A spraying drone's upper wing needs a rib near each end of its spar, 570 mm from the centreline, to hold the two plastic skins to shape. There the section is 268 mm long and about 31 mm thick; measured aft from the wing's root nose it runs from y = 54 to 323. The spar is a 22 mm carbon tube at y = 135, 4.8 mm above the chord line. Two 2 mm air hoses pass at y = 100, and a reinforcing tape covers the first few millimetres inside the leading edge.

In the sun the skins creep about 1.5 mm outward along the spar. The rib passes on some 36 N of lift at 2 g and may meet spray mist. We need 80 a year.

The rib must grip the skins yet let them move along the spar. So it's bonded to the skins only, and its spar hole is 22.35 mm, a sliding fit on the 22 mm tube.

Birch plywood 3 mm thick is stiff and light enough for 36 N and glues well. A laser cuts the outline and every hole in one pass, and varnish keeps spray out, with the bond edges left bare.

The outline follows the inside of the skins in arcs, with room for glue. It starts at about y = 64, behind the leading-edge tape, and stops at about y = 281, where the section gets thin. The spar hole leaves just over 2 mm of wood above it, the rib's weakest place. A 16 mm hole at y = 100 passes the hoses, and two more behind the spar save weight.

The model, in CadQuery:

```python
"""Outer upper rib, lying flat: x runs aft from the wing's root nose (y in the text above), and y runs up from the chord line."""

import math
import cadquery as cq

SKIN = 0.8
BOND, RIM, NOSE_EASE = 0.15, 0.09, 1.5  # bond line; half of it between two rims; set-back of the noses of ribs
PLY = 3
SPAR_D = 22
PLAY = 0.35
UPPER_SHARE = 0.62
UPPER_HALF = [(0, 0, 460, 44, 0), (200, 3, 447, 43, 0), (390, 18, 405, 39, 0), (530, 44, 345, 33, 0), (650, 76, 276, 25, 0), (730, 102, 212, 15, 0), (762, 116, 180, 10, 0), (778, 127, 159, 5, 0)]
UPPER = [(-x, *rest) for x, *rest in UPPER_HALF[:0:-1]] + UPPER_HALF
UPPER_SPAR = (135, 4.8, 1180)
UPPER_RIB_X = (220, 570)


def smooth(rows, count):
    """Rows at even steps, on curves that pass through the given ones and never overshoot them."""
    steps = [math.hypot(b[0] - a[0], max(abs(v - u) for u, v in zip(a[1:4], b[1:4]))) for a, b in zip(rows, rows[1:])]
    rates = [[(v - u) / h for u, v in zip(a, b)] for a, b, h in zip(rows, rows[1:], steps)]
    slopes = [rates[0], *([2 * p * q / (p + q) if p * q > 0 else 0 for p, q in zip(a, b)] for a, b in zip(rates, rates[1:])), rates[-1]]
    out = []
    for i in range(count):
        s, k = i * sum(steps) / (count - 1), 0
        while k < len(steps) - 1 and s > steps[k]:
            s, k = s - steps[k], k + 1
        t, h = s / steps[k], steps[k]
        out.append(tuple((1 + 2 * t) * (1 - t) ** 2 * a + t * (1 - t) ** 2 * h * p + t * t * (3 - 2 * t) * b + t * t * (t - 1) * h * q
                         for a, b, p, q in zip(rows[k], rows[k + 1], slopes[k], slopes[k + 1])))
    return out


def station(rows, at):
    """The row at that place along the first column."""
    fine = smooth(rows, 400)
    a, b = next((pair for pair in zip(fine, fine[1:]) if pair[1][0] >= at), fine[-2:])
    return tuple(u + (v - u) * (at - a[0]) / (b[0] - a[0]) for u, v in zip(a, b))


def naca(u):
    return 10 * (0.2969 * math.sqrt(u) - 0.126 * u - 0.3516 * u ** 2 + 0.2843 * u ** 3 - 0.1036 * u ** 4)


def foil_point(row, share, s, inset=0):
    """A point of the upper (share > 0) or lower surface; s runs from 0 at the nose to 1 at the blunt tail."""
    x, nose, tail, thick, z = row
    u = s * s
    high = abs(share) * thick * naca(u) + SKIN * u - inset * (naca(u) if u < 0.3 else 1)
    return x, nose + (tail - nose) * (0.015 * s + 0.985 * u) + inset * max(1 - u / 0.3, 0) ** 2, z + math.copysign(1, share) * (RIM + high)


def eased(row):
    """A section that leaves more room for glue where a formed skin runs thick, most at the nose."""
    x, nose, tail, thick, z = row
    return x, nose + NOSE_EASE, tail - NOSE_EASE, thick - RIM, z


SPAR_HOLE = SPAR_D + PLAY
UPPER_RIB_HOLES = [(*UPPER_SPAR[:2], SPAR_HOLE), (180, 4, 18)]
row = eased(station(UPPER, UPPER_RIB_X[1] + PLY))
share = UPPER_SHARE
holes = [*UPPER_RIB_HOLES, (100, 3, 16), (215, 2.5, 13)]
end = 0.92

top, low = ([foil_point(row, side, 0.16 + (end - 0.16) * (k / 10) ** 1.2, SKIN + BOND)[1:] for k in range(11)] for side in (share, share - 1))
low.reverse()

rib = cq.Workplane("XY").moveTo(*top[0])
for k in range(0, 10, 2):
    rib = rib.threePointArc(top[k + 1], top[k + 2])
rib = rib.lineTo(*low[0])
for k in range(0, 10, 2):
    rib = rib.threePointArc(low[k + 1], low[k + 2])
rib = rib.close()
for y, z, d in holes:
    rib = rib.moveTo(y, z).circle(d / 2)

result = rib.extrude(PLY)
```
